Design the front body of a hot-swap disk tray; everything else hangs on it. Measure from the front face's centre: right, back, up.

- Bay: 108.4 mm wide, 27 high; its mouth is 10.5 back when latched. The body must stop the tray there if it is slammed in.
- Lever: turns 45 degrees on a stepped pin, 3 and 3.4 mm, at 44 right, 19 back; hub 20.8 high. Shut, it fills a gap in roof and floor from 40.4 left to 9.6 right, 18.9 back, and a rib on its back stops 19.7 back. Its claw, heel and tail, 3.5 thick, swing through the right side, up to 35 back. Open, its tail pushes left with up to 135 N at 38.5 right, 36 back.
- Latch hook: 9 high, reaching 43.3 left, front face 11.5 back. A fingertip must reach the latch's pad, 17 high, 42.6 left and 3.8 in front of the front face, from the left.
- Two rail feet, on 2.9 mm tapping screws at 44.5 left and right, 8 up and down, seat 51.5 back against a 0.1 mm vent sheet.
- The vent sheet is the back of an EMI spring. Its sprung arch presses the roof with 48 N, 35 to 51 back; its flange lies under the floor from 42 back, with a lip that slants forward and 1 mm up into the floor, to 39.6 back, and two fingers a side, 2.5 to 10.5 up and down, lie along the side walls from 39 back.
- Light guides, 1.6 x 2.2, at 51.3 right, 7.7 up and down.
- Label cap, on the front at the right, 8.7 deep: barbs 11.8 wide snap into roof and floor at 32.4 right, 12.7 to 15.5 back.
- Opening spring, 0.8 mm wire, round the lever's hub: its upper leg pushes back at 37.5 right, 23.6 back, 9.8 up.
- Top label, 57.4 x 12.4 x 0.1, at 2.2 right, 27 back.

Cooling air passes through. Flammability V-0. 200,000 a year.

The body has to be hollow for air yet carry a pivot, a stop and a spring load, so I make it a sleeve, 108 x 26.1 x 51.5 mm, injection-moulded in PC-ABS V0. Slides core it from front and rear, and the walls have 0.5 degree of draft for them.

Ears 110.4 mm across overlap the bay's mouth by 1 mm a side and end 0.3 mm before it when latched. The back wall of the finger pocket, 8.7 to 11 mm back, is the latch's catch, with air ways above and below.

The bed under the arch leaves a roof of about 1.2 mm, so two posts and four struts carry the 48 N to the floor. The right post grows to 3.4 mm where the tail hits, and two shelves tie it to the side wall.

Screw bosses are 5.8 mm, twice the screw, with 2.2 mm pilots. Spigots on them locate the vent sheet and the feet. Channels lead the light guides forward.

CAD program (FreeCAD, mm):

```python
"""Head."""

from math import radians, tan

import FreeCAD as App
import Part
from FreeCAD import Vector

DRAFT, PLAY = 0.5, 0.2
EDGE_R, CORNER_R = 0.5, 0.8
SLOPE = tan(radians(DRAFT))
WIDTH, HEIGHT, HEAD_DEPTH = 108, 26.1, 51.5
BEZEL_WIDTH, BEZEL_HEIGHT, BEZEL_DEPTH = 109, 26.5, 8.7
EAR_SIDE, EAR_BACK, EAR_TOP = 55.2, 10.2, 9  # an ear on each side meets the bay's mouth, 108.4 wide, as the inward stop, and keeps it off the label cap
SIDE, TOP, BEZEL_SIDE, BEZEL_TOP = WIDTH / 2, HEIGHT / 2, BEZEL_WIDTH / 2, BEZEL_HEIGHT / 2
ROOM_SIDE, ROOM_TOP, ROOM_WAIST = 52.3, 10.4, 40  # the hollow where it is narrowest
BEZEL_EDGE, CUT_BACK = -42.4, 19.7
CUT_OUT = [(BEZEL_EDGE, 0), (BEZEL_EDGE, BEZEL_DEPTH), (-41.6, CUT_BACK), (10, CUT_BACK), (11.7, BEZEL_DEPTH), (11.7, 0)]
CATCH_EDGE, CATCH_Y = -41.1, (BEZEL_DEPTH, 11)  # the back wall of the finger pocket is the latch's catch
CAM_SLOT_END = 36.5  # slot in the right side for the lever's claw and heel, and for its tail when shut
PIVOT, PIVOT_RECESS, RECESS_DEPTH = (44, 19), 7.8, 0.3
SNAP_X, SNAP_Y = (26.4, 38.4), (12.7, 15.7)  # windows for the label cap's barbs
BED_SIDE, BED_FRONT, BED_Z = 50.6, 34, 11.6  # bed of the EMI spring
FIELD = TOP - 0.1  # the top lies a little under its two edge strips
REST_WIDTH, REST_FRONT = 12.2, 50  # rests under the arch's rear edge
LIP_GROOVE = [(37.4, -TOP), (38.8, -11.8), (40, -11.8), (42.4, -TOP)]  # hides the edge of the EMI spring's bottom flange
SIDE_BED_X, SIDE_BED_FRONT = 53.5, 38.5  # beds of its side fingers
TAB_COUNT, TAB_PITCH, TAB_WIDTH, TAB_END, TAB_Z = 5, 16.7, 3.6, 37.3, 12
KEY = [(23.9, BED_FRONT), (27.1, BED_FRONT), (25.5, 36.2)]
POST_X, LUG_WIDTH, LUG_END, LUG_Z = 37.5, 3.6, 54.4, (10.6, 12.1)
POST_WALL, POST_FRONT, STRUT_WALL, STRUT_FRONT = 2, 32.5, 1.2, 36.5  # they carry the arch's load to the floor and back the vent wall
STOP_X, STOP_WALL = POST_X + POST_WALL / 2, 3.4  # the right post is thicker where it stops the open lever
BOSS_X, BOSS_Z, BOSS_D = 44.5, 8, 5.8  # for the rails' screws
SPIGOT_D = 5
SPIGOT_BORE = 3
SPIGOT_HIGH = 1.2
WALL = 2
PLATE = 3.5
WIRE = 0.8
WIND_R = 4.2
SEAT_Y, SEAT_Z = PIVOT[1] + WIND_R + WIRE / 2, 7.5  # the end of a rib under the head's roof seats the opening spring's upper leg
TOP_LABEL_AT, TOP_LABEL, LABEL_R = (2.2, 27), (57.4, 12.4), 2
FILM, LABEL_ROOM = 0.1, 0.6
EMI_R = 0.6
EMI_TIP_SIDE = 48
EMI_SHOULDER = (38.2, 40)
SIDE_FINGER_Z = (2.5, 10.5)
RAIL_GAP = 102.2
LEFT_RAIL = 2.3
INNER = {-1: LEFT_RAIL - SIDE, 1: LEFT_RAIL - SIDE + RAIL_GAP}
LIGHT_X = (INNER[1], 52.1)
LIGHT_HIGH = 2.2
LIGHT_Z = 7.7
CHANNEL_PLAY, CHANNEL_WALL, CHANNEL_FRONT = 0.15, 1.5, 11.5  # channels in the head lead the tips to the cap
CHANNEL_X, CHANNEL_Z = LIGHT_X[0] - CHANNEL_PLAY, [LIGHT_Z + k * (LIGHT_HIGH / 2 + CHANNEL_PLAY) for k in (-1, 1)]
PIN_D = 3
PIN_STEP_D = 3.4
PIN_TIGHT = 0.05
PIN_HEAD = (4.8, 0.9)
PIN_SHOULDER = 1 - TOP
SCREW_PILOT = 2.2
SCREWS = [(x, z) for x in (-BOSS_X, BOSS_X) for z in (-BOSS_Z, BOSS_Z)]


def block(x, y, z):
    """A box given by its edges."""
    return Part.makeBox(x[1] - x[0], y[1] - y[0], z[1] - z[0], Vector(x[0], y[0], z[0]))


def polygon(points):
    """A flat face with these corners."""
    return Part.Face(Part.makePolygon(points + points[:1]))


def turned(points, x, z, angle=360, way=1):
    """A profile of (radius, y) points, turned about the line along y through x and z."""
    profile = polygon([Vector(x + r, y, z) for r, y in points])
    return profile.revolve(Vector(x, 0, z), Vector(0, way, 0), angle)


def drafted(y, end, u0, u1, v0, v1, widens=False, r=0, corners=(-1, 1)):
    """A rectangle across the head at y, given by its edges, extruded to end so that it narrows by the draft angle, or widens.

    r rounds its left corners: the lower one (-1), the upper one (1) or both.
    """
    u0, u1 = sorted((u0, u1))
    v0, v1 = sorted((v0, v1))
    grown = abs(end - y) * SLOPE * (1 if widens else -1)
    (y0, g0), (y1, g1) = sorted([(y, 0), (end, grown)])
    body = Part.makeWedge(
        u0 - g0, y0, v0 - g0, v0 - g1, u0 - g1,
        u1 + g0, y1, v1 + g0, v1 + g1, u1 + g1,
    )
    if r:
        for k in corners:
            u, v = u0 + r, (v1 - r if k > 0 else v0 + r)
            notch = block((u - 2 * r, u), (y0, y1), sorted((v, v + 2 * k * r)))
            corner = turned([(0, y0), (-r - g0, y0), (-r - g1, y1), (0, y1)], u, v, 90, k)
            body = body.cut(notch).fuse(corner)
    return body


def head_ribs():
    """The ribs inside the head, by the y where they begin: their sections at the waist."""
    posts = [(x - POST_WALL / 2, x + POST_WALL / 2, -TOP, TOP) for x in (-POST_X, POST_X)]
    strut_x = [(k - (TAB_COUNT - 2) / 2) * TAB_PITCH for k in range(TAB_COUNT - 1)]
    struts = [(x - STRUT_WALL / 2, x + STRUT_WALL / 2, -TOP, TOP) for x in strut_x]
    (low, high), lip = CHANNEL_Z, CHANNEL_X - CHANNEL_WALL
    stop = [(STOP_X - STOP_WALL, STOP_X, -low, low)] + [(POST_X, SIDE, k * (low - WALL), k * low) for k in (-1, 1)]  # two shelves tie it to the side wall
    channel = [(CHANNEL_X, SIDE, low - CHANNEL_WALL, low), (lip, SIDE, high, TOP), (lip, CHANNEL_X, LIGHT_Z, TOP)]
    channels = [(x0, x1, k * z0, k * z1) for x0, x1, z0, z1 in channel for k in (-1, 1)]
    return {STRUT_FRONT: struts, POST_FRONT: posts + stop, SEAT_Y: [(*posts[1][:2], SEAT_Z, TOP)], CHANNEL_FRONT: channels}


def head_hollows():
    """The hollows of the head that open to the front and to the rear."""
    ribs = head_ribs()

    front = drafted(ROOM_WAIST, 0, CATCH_EDGE, ROOM_SIDE, -ROOM_TOP, ROOM_TOP, widens=True)
    for k in (-1, 1):  # air ways over and under the catch, in line with the left bosses
        front = front.fuse(
            drafted(
                ROOM_WAIST, 0,
                -BOSS_X - BOSS_D / 2 - PLAY, CATCH_EDGE + 1,
                k * (BOSS_Z - BOSS_D / 2 - PLAY), k * ROOM_TOP,
                widens=True,
            )
        )
    for start, sections in ribs.items():
        for rib in sections:
            front = front.cut(drafted(ROOM_WAIST, start, *rib))
    grown = (ROOM_WAIST - CATCH_Y[0]) * SLOPE
    pocket = drafted(  # finger pocket
        CATCH_Y[0], 0,
        -ROOM_SIDE - grown, CATCH_EDGE,
        -ROOM_TOP - grown, ROOM_TOP + grown,
        widens=True, r=CORNER_R,
    )
    cam_slot = drafted(
        CAM_SLOT_END, 0,
        ROOM_SIDE - 1, EAR_SIDE,
        -PLATE / 2 - 2 * PLAY, PLATE / 2 + 2 * PLAY,
        widens=True,
    )
    front = front.fuse(pocket).fuse(cam_slot)

    # the rear room, which on the left runs on as room for the hook behind the catch
    grown = (ROOM_WAIST - CATCH_Y[1]) * SLOPE
    side, top = ROOM_SIDE - grown, ROOM_TOP - grown
    rear = drafted(CATCH_Y[1], HEAD_DEPTH, -side, side, -top, top, widens=True, r=CORNER_R - grown)
    rear = rear.cut(drafted(ROOM_WAIST, CATCH_Y[1], CATCH_EDGE + PLAY, SIDE, -TOP, TOP, widens=True))
    for rib in sum(ribs.values(), []):
        rear = rear.cut(drafted(ROOM_WAIST, HEAD_DEPTH, *rib))
    boss_r = BOSS_D / 2
    boss_end = boss_r - (HEAD_DEPTH - ROOM_WAIST) * SLOPE
    for x, z in SCREWS:  # bosses, round towards the middle and joined to the roof or the floor
        z0, z1 = sorted((z, 2 * z))
        web = Part.makeWedge(
            x - boss_r, ROOM_WAIST, z0, z0, x - boss_end,
            x + boss_r, HEAD_DEPTH, z1, z1, x + boss_end,
        )
        profile = [(0, ROOM_WAIST), (boss_r, ROOM_WAIST), (boss_end, HEAD_DEPTH), (0, HEAD_DEPTH)]
        rear = rear.cut(web.fuse(turned(profile, x, z, 180, 1 if z > 0 else -1)))
    pilot_r = SCREW_PILOT / 2
    pilot_end = pilot_r + (HEAD_DEPTH - ROOM_WAIST) * SLOPE
    for x, z in SCREWS:
        pilot = [(0, ROOM_WAIST), (pilot_r, ROOM_WAIST), (pilot_end, HEAD_DEPTH), (0, HEAD_DEPTH)]
        rear = rear.fuse(turned(pilot, x, z))
    for k in range(TAB_COUNT):  # windows under the tabs
        x = (k - (TAB_COUNT - 1) / 2) * TAB_PITCH
        half = TAB_WIDTH / 2 + 0.1
        rear = rear.fuse(drafted(BED_FRONT, HEAD_DEPTH, x - half, x + half, ROOM_TOP - PLAY, TAB_Z, widens=True))
    for i in (-1, 1):  # beds of the side fingers
        for k in (-1, 1):
            rear = rear.fuse(
                drafted(
                    SIDE_BED_FRONT, HEAD_DEPTH,
                    i * SIDE_BED_X, i * (SIDE + 1),
                    k * (SIDE_FINGER_Z[0] - PLAY), k * (SIDE_FINGER_Z[1] + PLAY),
                    widens=True,
                )
            )
    return front, rear


edge = SIDE - TOP * SLOPE
outline = [(SIDE, 0), (edge, TOP), (-edge, TOP), (-SIDE, 0), (-edge, -TOP), (edge, -TOP)]
head = polygon([Vector(x, BEZEL_DEPTH - 1, z) for x, z in outline]).extrude(Vector(0, HEAD_DEPTH - BEZEL_DEPTH + 1, 0))

# bezel and ears are drafted up and down from the middle: made along y, then stood up
bezel = drafted(0, BEZEL_TOP, -BEZEL_SIDE, BEZEL_EDGE + 1, -BEZEL_DEPTH, 0, r=EDGE_R, corners=(1,))
ears = drafted(0, EAR_TOP, -EAR_SIDE, EAR_SIDE, -EAR_BACK, 1 - BEZEL_DEPTH)
upper = bezel.fuse(ears)
lower = upper.mirror(Vector(0, 0, 0), Vector(0, 1, 0))
for part in (upper, lower):
    head = head.fuse(part.rotated(Vector(0, 0, 0), Vector(1, 0, 0), 90))

# the step down from the edge strips, and room for the EMI spring's lip and bends
head = head.cut(block((-BED_SIDE, BED_SIDE), (BEZEL_DEPTH, BED_FRONT), (FIELD, TOP)))
bends = [LIP_GROOVE]
for k in (-1, 1):
    bends.append([(HEAD_DEPTH, k * TOP), (HEAD_DEPTH - EMI_R, k * TOP), (HEAD_DEPTH, k * (TOP - EMI_R))])
for bend in bends:
    head = head.cut(polygon([Vector(-BED_SIDE, y, z) for y, z in bend]).extrude(Vector(2 * BED_SIDE, 0, 0)))
head = head.cut(block((BEZEL_EDGE, EAR_SIDE), (-1, BEZEL_DEPTH), (-BEZEL_HEIGHT, BEZEL_HEIGHT)))

# for the lever's plates and the cap's barbs
cut_out = polygon([Vector(x, y, ROOM_TOP) for x, y in CUT_OUT]).extrude(Vector(0, 0, BEZEL_TOP - ROOM_TOP))
for corner, r in ((CUT_OUT[2], 6.5), (CUT_OUT[3], 1.5)):
    middle = Vector(*corner, (ROOM_TOP + BEZEL_TOP) / 2)
    nearest = min(cut_out.Edges, key=lambda e: e.CenterOfMass.distanceToPoint(middle))
    cut_out = cut_out.makeFillet(r, [nearest])
snap = block(SNAP_X, SNAP_Y, (ROOM_TOP, BEZEL_TOP))
for tool in (cut_out, snap):
    head = head.cut(tool).cut(tool.mirror(Vector(0, 0, 0), Vector(0, 0, 1)))

half = [(EMI_TIP_SIDE + 0.4, BED_FRONT), (EMI_TIP_SIDE + 0.4, TAB_END), (BED_SIDE, EMI_SHOULDER[1] - 0.5), (BED_SIDE, HEAD_DEPTH)]
bed_outline = half + [(-x, y) for x, y in half[::-1]]
bed = polygon([Vector(x, y, BED_Z) for x, y in bed_outline]).extrude(Vector(0, 0, WALL))
for k in range(TAB_COUNT):  # tabs
    x = (k - (TAB_COUNT - 1) / 2) * TAB_PITCH
    bed = bed.cut(block((x - TAB_WIDTH / 2, x + TAB_WIDTH / 2), (BED_FRONT, TAB_END), (BED_Z, BED_Z + WALL)))
for k in range(TAB_COUNT + 1):  # rests
    x = (k - TAB_COUNT / 2) * TAB_PITCH
    bed = bed.cut(block((x - REST_WIDTH / 2, x + REST_WIDTH / 2), (REST_FRONT, HEAD_DEPTH), (BED_Z, BED_Z + WALL)))
key = polygon([Vector(x, y, BED_Z) for x, y in KEY]).extrude(Vector(0, 0, WALL))
head = head.cut(bed.cut(key))

recess_z = FIELD - RECESS_DEPTH
head = head.cut(Part.makeCylinder(PIVOT_RECESS / 2, WALL, Vector(*PIVOT, recess_z)))
for x in ((EMI_TIP_SIDE, BED_SIDE), (-BED_SIDE, -EMI_TIP_SIDE)):
    head = head.cut(block(x, (BED_FRONT, EMI_SHOULDER[1]), (recess_z, recess_z + WALL)))

label_x, label_y = [(at - (size + LABEL_ROOM) / 2, at + (size + LABEL_ROOM) / 2) for at, size in zip(TOP_LABEL_AT, TOP_LABEL)]
label = block(label_x, label_y, (FIELD - 2 * FILM, FIELD))
label = label.makeFillet(LABEL_R + LABEL_ROOM / 2, [e for e in label.Edges if e.BoundBox.ZLength > FILM])
head = head.cut(label)

for hollow in head_hollows():
    head = head.cut(hollow)

for x in (-POST_X, POST_X):  # lugs that take the rails' feet first
    head = head.fuse(block((x - LUG_WIDTH / 2, x + LUG_WIDTH / 2), (HEAD_DEPTH, LUG_END), LUG_Z))

lean = SPIGOT_HIGH * tan(radians(4 * DRAFT))
spigot = [
    (SPIGOT_BORE / 2, HEAD_DEPTH),
    (SPIGOT_D / 2, HEAD_DEPTH),
    (SPIGOT_D / 2 - lean, HEAD_DEPTH + SPIGOT_HIGH),
    (SPIGOT_BORE / 2 + lean, HEAD_DEPTH + SPIGOT_HIGH),
]
for x, z in SCREWS:
    head = head.fuse(turned(spigot, x, z))

head = head.cut(Part.makeCylinder((PIN_D - PIN_TIGHT) / 2, TOP, Vector(*PIVOT, 0)))
pin_foot = Vector(*PIVOT, -TOP)
head = head.cut(Part.makeCylinder((PIN_STEP_D - PIN_TIGHT) / 2, TOP, pin_foot))
head = head.cut(Part.makeCylinder(PIN_HEAD[0] / 2 + PLAY, PIN_SHOULDER + TOP, pin_foot))

result = head.removeSplitter()
Part.show(result)
```
